When the saw is unplugged, its mains cord hangs coiled behind the steel control console. Two identical hooks hold it: one carries the coil from above, the other sits at the coil's side, turned by 90°, and keeps it from swinging out.

Measure from the console's rear face. The cord is 11 mm thick, and its three turns lie side by side out to 45 mm. At the side hook, the strand's near edge runs 9.5 mm from the hook's root axis and its far edge 20.5 mm. The next obstacle behind the console is a sheet cover at 112 mm, and a hand has to get the coil on and off in between.

Cord and plug weigh less than 1 kg, so count on 10 N. The cord must not be nicked. The place is an unheated workshop with coolant about. With 400 saws a year we need 800 hooks.

One bent rod does both jobs: upright it carries the coil, and on its side its tip closes in front of the strands. It is 8 mm round S235, bent once, welded to the console and painted.

- **Reach 62 mm** to the axis of the tip. The bend, of 12 mm radius, starts at 50 mm, so all three turns, out to 45 mm, lie on the straight part.
- **Tip 30 mm** from the rod's axis. On the upper hook the cord's top is at 4 + 11 = 15 mm, so the tip stands 15 mm above it. On the side hook it reaches 9.5 mm past the strand's far edge.
- **Room behind.** The hook ends at 62 + 4 = 66 mm, which leaves 46 mm to the cover for a hand.
- **Round rod.** It gives the cord no edge to rest on. But cord and hand pass the tip's end each time the coil goes on or off, and cut square it could nick the cord. So its edge is ground round, by at least 0.3 mm, before painting. Strength doesn't decide its size: 10 N x 45 mm / 50 mm³ = 9 MPa at the weld.

The model, in FreeCAD:

```python
"""Hank hook."""

import FreeCAD as App
import Part
from FreeCAD import Vector

ORIGIN = Vector(0, 0, 0)
d = 8
radius = 12
reach = 62
height = 30
tip_round = 0.3  # the tip's edge is ground round at least so far before painting

shank = Part.makeCylinder(d / 2, reach - radius, ORIGIN, Vector(0, 1, 0))

bend_start = Vector(0, reach - radius, 0)
profile = Part.Face(Part.Wire(Part.makeCircle(d / 2, bend_start, Vector(0, 1, 0))))
bend = profile.revolve(Vector(0, reach - radius, radius), Vector(1, 0, 0), 90)

upright = Part.makeCylinder(d / 2, height - radius, Vector(0, reach, radius))

rod = shank.multiFuse([bend, upright]).removeSplitter()
tip_edge = [edge for edge in rod.Edges if edge.BoundBox.ZMin > height - tip_round]
result = rod.makeFillet(tip_round, tip_edge)
Part.show(result)
```
